- Connects three motor phases (200 V, 5.8 A peak) and a 24 V brake coil inside a servo motor. It must not fit wrongly.
- Datum: the front stop, z rearward. All pins lie on radius 21.6 about the shaft.
- Pins: Ø1, ending at z 9.2. Phases at 68°, 83° and 98°, each in a round sheath Ø2.6 to 2.7 up to z 5. Brake at 114° and 122°, in one common sheath 2.7 wide up to z 5.
- Crimp sockets: barrel Ø1.5, 6.5 long; collar Ø1.9 behind; crimp Ø1.7 × 3.6; lances that catch behind a 2 mm wall.
- Passage: a bay 5.4 wide, then a rubber grommet from z 4.2 to 8.2 with a hole 4.5 wide.
- A stop on the motor's cover stands at z 19.4.
- The front stop is part of the phase pins' holder. On a tall stator it and the phase pins stand up to 0.8 mm further back; the brake pins, the grommet and the cover's stop stay where they are.
- Vibration, about 90 °C. Yearly need: 30,000.

The plug insulates five contacts and needs small, repeatable holes, so it is moulded in flame-rated PBT-GF30. It follows the pins' arc, 4.7 mm wide: that passes the 5.4 mm bay and squeezes into the 4.5 mm grommet, which steadies it.

A web 2 mm thick, from z 9.8 to 11.8, holds the sockets. Barrels pass its 1.56 mm holes, collars stop behind and lances catch in front. They end at z 5.3, just behind the sheaths, and overlap the pins by 3.9 mm.

In front, each phase has its own 2.9 mm mouth and the brake pair shares one slot. The mouths close over the sheaths, so no bare phase pin faces its neighbour, and the pattern fits one way only. At the front the walls are 0.8 mm.

Behind the web, rooms from 2 mm wide surround the crimps. The mould parts at the web's front, and the outside narrows 0.6° toward both ends. The plug ends at z 18.3, 1.1 mm before the stop. On the tallest stator 0.3 mm of that is left, and the sockets overlap the brake pins by 3.1 mm.

CAD program (build123d, mm):

```python
"""Lead plug. Five ways, which fit the pins one way only. Its mouths close over the pins' sheaths.

z = 0 is the web's front, 9.8 behind the front stop, and z runs rearward. The Z_... values count from the motor's mounting face.
"""

import math
from build123d import *

EDGE_BREAK = 0.3
WAY_R = 21.6
PHASE_ANGLE = 83
PHASE_STEP = 15
PHASE_ANGLES = [PHASE_ANGLE + k * PHASE_STEP for k in (-1, 0, 1)]  # W, V, U
BRAKE_PIN_ANGLES = [114, 122]
WAY_SPAN = (PHASE_ANGLES[0], BRAKE_PIN_ANGLES[1])
PLUG_W = 4.7
PLUG_MOUTH = 2.9
SLIGHT_DRAFT = 0.6
Z_PLUG = 83
Z_PLUG_WEB = 92.8
Z_PLUG_END = 101.3
CONTACT_HOLE = 1.56
CONTACT_WEB = 2
CONTACT_ROOM = 2
UP = (Align.CENTER, Align.CENTER, Align.MIN)


def polar(radius, angle):
    return radius * math.cos(math.radians(angle)), radius * math.sin(math.radians(angle))


def slope(angle):
    return math.tan(math.radians(angle))


PHASE_PINS = [polar(WAY_R, a) for a in PHASE_ANGLES]
BRAKE_PINS = [polar(WAY_R, a) for a in BRAKE_PIN_ANGLES]


def drafted(sketch, start, end, angle):
    """The sketch at z = start, narrowing toward z = end."""
    base = Plane((0, 0, start), z_dir=(0, 0, end - start))
    prisms = [Solid.extrude(face.moved(Pos(0, 0, start)), (0, 0, end - start)) for face in sketch.faces()]
    return [prism.draft([f for f in prism.faces() if abs(f.normal_at().Z) < 0.5], base, angle) for prism in prisms]


def rim(part, z):
    """The outer edges of the largest flat face at z."""
    faces = part.faces().filter_by(Plane.XY).filter_by_position(Axis.Z, z - 0.01, z + 0.01)
    return faces.sort_by(SortBy.AREA)[-1].outer_wire().edges()


def arc_slot(span, wide):
    """A slot along the pins' arc, between two angles."""
    with BuildSketch() as slot:
        SlotArc(Edge.make_circle(WAY_R, start_angle=span[0], end_angle=span[1]), wide)
    return slot.sketch


front, rear = Z_PLUG - Z_PLUG_WEB, Z_PLUG_END - Z_PLUG_WEB
back = rear - CONTACT_WEB
with BuildSketch() as mouths:
    with Locations(*PHASE_PINS):
        Circle(PLUG_MOUTH / 2)
    add(arc_slot(BRAKE_PIN_ANGLES, PLUG_MOUTH))
with BuildPart() as plug:
    for end in front, rear:
        add(drafted(arc_slot(WAY_SPAN, PLUG_W), 0, end, SLIGHT_DRAFT))
    chamfer(rim(plug.part, front), EDGE_BREAK)
    add(drafted(mouths.sketch, front, 0, SLIGHT_DRAFT), mode=Mode.SUBTRACT)
    with Locations(*[(x, y, CONTACT_WEB) for x, y in (*PHASE_PINS, *BRAKE_PINS)]):
        Cone(CONTACT_ROOM / 2, CONTACT_ROOM / 2 + back * slope(SLIGHT_DRAFT), back, align=UP, mode=Mode.SUBTRACT)
        Hole(CONTACT_HOLE / 2)

result = plug.part
```
